Four of these discs, side by side, make one wheel of a small toy robot. The axle's middle is the datum.

- The axle is a flat bar, 5.5 x 3 mm in section, and must turn the disc without glue.
- The table lies 10 mm below the axle.
- The next wheel's axle is 25 mm away.
- The four discs fill 12 mm of the axle's length, between plates 13 mm apart.
- The rim should look toothed, like the wheel of a track, but roll without a rattle.
- Each disc carries about 3 N.
- Used on desks and indoor floors.
- 80,000 a year, so it has to be quick to make and fit either way round.

At 80,000 a year, a disc that nests tightly on a sheet and needs no second operation is worth most. Four layers of 3 mm plywood fill the 12 mm, and the laser cuts rim and slot together.

The axle's height sets the diameter at 20 mm, which leaves 5 mm to the next wheel.

The slot is 2.92 mm wide for the 3 mm bar. A nib at each end bites 0.2 mm into the bar's 5.5 mm width, so the disc is centred and can't slip round.

Eighteen notches, 1.2 mm wide and 0.5 mm deep, give the toothed look. Over such a gap a 20 mm wheel drops only 1.2² / (8 x 10) = 0.02 mm, so it still rolls smoothly. An even number of notches keeps the disc the same after a half turn or a flip, and all four line up however they are fitted.

The model, in FreeCAD:

```python
"""Wheel disc."""

import FreeCAD as App
import Part
from FreeCAD import Vector

T = 3  # slots and stacks follow the sheet, as measured for each batch
PRESS = 0.08  # a slot is this much narrower than the sheet
NIB_R, NIB_H, NIB_BITE = 0.8, 0.3, 0.2  # a crush nib at each end of a slot holds the tab, however the cut scatters
WHEEL_D = 20
TREADS = 18
TREAD_D = 1.2
TREAD_DEEP = 0.5
AXLE_W = 5.5  # under the wheel's discs

Z = Vector(0, 0, 1)


def slot(width):
    """The slot for a tab of that width, along x, with a nib at each end."""
    length, height = width + 2 * NIB_H, T - PRESS
    box = Part.makeBox(length, height, T, Vector(-length / 2, -height / 2, 0))
    nib = Part.makeCylinder(NIB_R, T, Vector(width / 2 + NIB_R - NIB_BITE, 0, 0))
    return box.cut([nib, nib.rotated(Vector(), Z, 180)])


disc = Part.makeCylinder(WHEEL_D / 2, T)
tread = Part.makeCylinder(TREAD_D / 2, T, Vector((WHEEL_D + TREAD_D) / 2 - TREAD_DEEP, 0, 0))
treads = [tread.rotated(Vector(), Z, i * 360 / TREADS) for i in range(TREADS)]

result = disc.cut(treads).cut(slot(AXLE_W).rotated(Vector(), Z, 90)).removeSplitter()
Part.show(result)
```
